- Middle piece of a small air cylinder's body: the piston runs in it on a 12 mm bore. 1,500 a year.
- Datum: the bore's axis and the front end face. The rear face is 29 mm behind it. A cap 27.5 mm square closes each end, with an 11.95 mm spigot, 2.1 mm deep, and an O-ring.
- Piston seals, 12.3 mm across when free, must enter from either end.
- Corners on a 16 mm square: M5.5 x 0.5 screws enter 8.7 mm deep, at all four corners behind and at two opposite ones in front. At the other two, 3.96 mm guide rods slide in from the front, up to 17.8 mm deep.
- Switches slide along three sides in T-slots, 5.3 mm at the mouth, 6.5 mm inside, floor 8.5 mm from the axis. They sense a magnet in the piston.
- Air up to 10 bar, unoiled.

Three undercut slots along the whole length call for an extrusion. I use 6063-T6, which presses well and lets the magnet's field through to the switch. The length is sawn and faced to 29 mm, then the bore is bored and reamed to 12 mm and everything is anodised for the seals to run on.

The slot floor leaves 2.5 mm of wall. At 10 bar that carries 1 MPa x 6 / 2.5 = 2.4 MPa, so pressure decides nothing here.

All four corner holes are drilled true at 5 mm, right through. That is the core size for M5.5 x 0.5, and it also leaves a guide rod 0.5 mm all round. Threads are 10 mm deep, only where screws enter. Each bore mouth opens at 30° to about 12.5 mm, wider than the free seal lip, so the lip folds in without being cut. The outside is 27 mm square, 0.25 mm inside the caps on each side.

The model, in OpenSCAD:

```openscad
// Barrel.

$fn = 96;

BORE = 12;
BARREL_SIDE = 27;
CROWN_R = 100;
CORNER_R = 1.5;
SLOT_MOUTH = 5.3;
SLOT_W = 6.5;
SLOT_FLOOR = 8.5;  // from the axis
SLOT_LIP = 11.5;  // from the axis to where the lips begin to close in at 45 degrees
SLOT_R = 0.4;
SLOT_ANGLES = [90, 180, 270];
CORNER_PITCH = 16;  // the corner holes lie on a 16 mm square
GUIDES = [[-CORNER_PITCH / 2, CORNER_PITCH / 2], [CORNER_PITCH / 2, -CORNER_PITCH / 2]];
TIES = [[CORNER_PITCH / 2, CORNER_PITCH / 2], [-CORNER_PITCH / 2, -CORNER_PITCH / 2]];
PITCH = 0.5;  // ISO 261: the fine M5.5
LEAD = 0.3;
FLARE = tan(30);  // slope of the bore's lead-ins
TAP_LEAD = 0.1;  // countersink beyond a thread's major diameter
BARREL_L = 29;
BORE_LEAD = 0.4;  // lead-in for the seals
BARREL_THREAD = 10;  // depth, wherever a screw enters a corner hole
COLLAR_M = 5.5;  // tightened to 2.5 N m, with high-strength thread locker
EPS = 0.01;

function tap_drill(m) = m - PITCH;

// Places on z = 0 for holes that go up into the piece.
module underside(spots) {
    for (p = spots)
        translate([p[0], p[1], 0]) mirror([0, 0, 1]) children();
}

module topside(z, spots) {
    for (p = spots)
        translate([p[0], p[1], z]) children();
}

module hole(d, depth) {
    translate([0, 0, -depth]) cylinder(h = depth + EPS, d = d);
}

module flared_in(d, length = LEAD, slope = FLARE) {
    translate([0, 0, -length])
        cylinder(h = length + EPS, r1 = d / 2, r2 = d / 2 + (length + EPS) * slope);
}

module lead_in(d, size = LEAD) {
    flared_in(d, size, 1);
}

module tapped_hole(m, thread) {
    hole(m, thread);
    lead_in(m, TAP_LEAD);
}

module round_corners(r) {
    offset(r = r) offset(delta = -r) children();
}

module slot(side) {
    closing = SLOT_LIP + (SLOT_W - SLOT_MOUTH) / 2;
    round_corners(SLOT_R)
        polygon([
            [SLOT_W / 2, SLOT_FLOOR], [SLOT_W / 2, SLOT_LIP],
            [SLOT_MOUTH / 2, closing], [SLOT_MOUTH / 2, side],
            [-SLOT_MOUTH / 2, side], [-SLOT_MOUTH / 2, closing],
            [-SLOT_W / 2, SLOT_LIP], [-SLOT_W / 2, SLOT_FLOOR]
        ]);
}

// The outline that caps and barrel share; its y is up.
module body_section(side) {
    round_corners(SLOT_R)
        difference() {
            round_corners(CORNER_R)
                intersection() {
                    square([2 * side, side], center = true);
                    translate([side / 2 - CROWN_R, 0]) circle(CROWN_R, $fn = 720);
                    translate([CROWN_R - side / 2, 0]) circle(CROWN_R, $fn = 720);
                }
            for (angle = SLOT_ANGLES)
                rotate(angle) slot(side);
        }
}

difference() {
    linear_extrude(BARREL_L) body_section(BARREL_SIDE);

    topside(BARREL_L, [[0, 0]]) {
        hole(BORE, BARREL_L + EPS);
        flared_in(BORE, BORE_LEAD);
    }
    underside([[0, 0]]) flared_in(BORE, BORE_LEAD);

    topside(BARREL_L, concat(TIES, GUIDES)) {
        hole(tap_drill(COLLAR_M), BARREL_L + EPS);
        tapped_hole(COLLAR_M, BARREL_THREAD);
    }
    underside(TIES) tapped_hole(COLLAR_M, BARREL_THREAD);
    underside(GUIDES) lead_in(tap_drill(COLLAR_M));
}
```
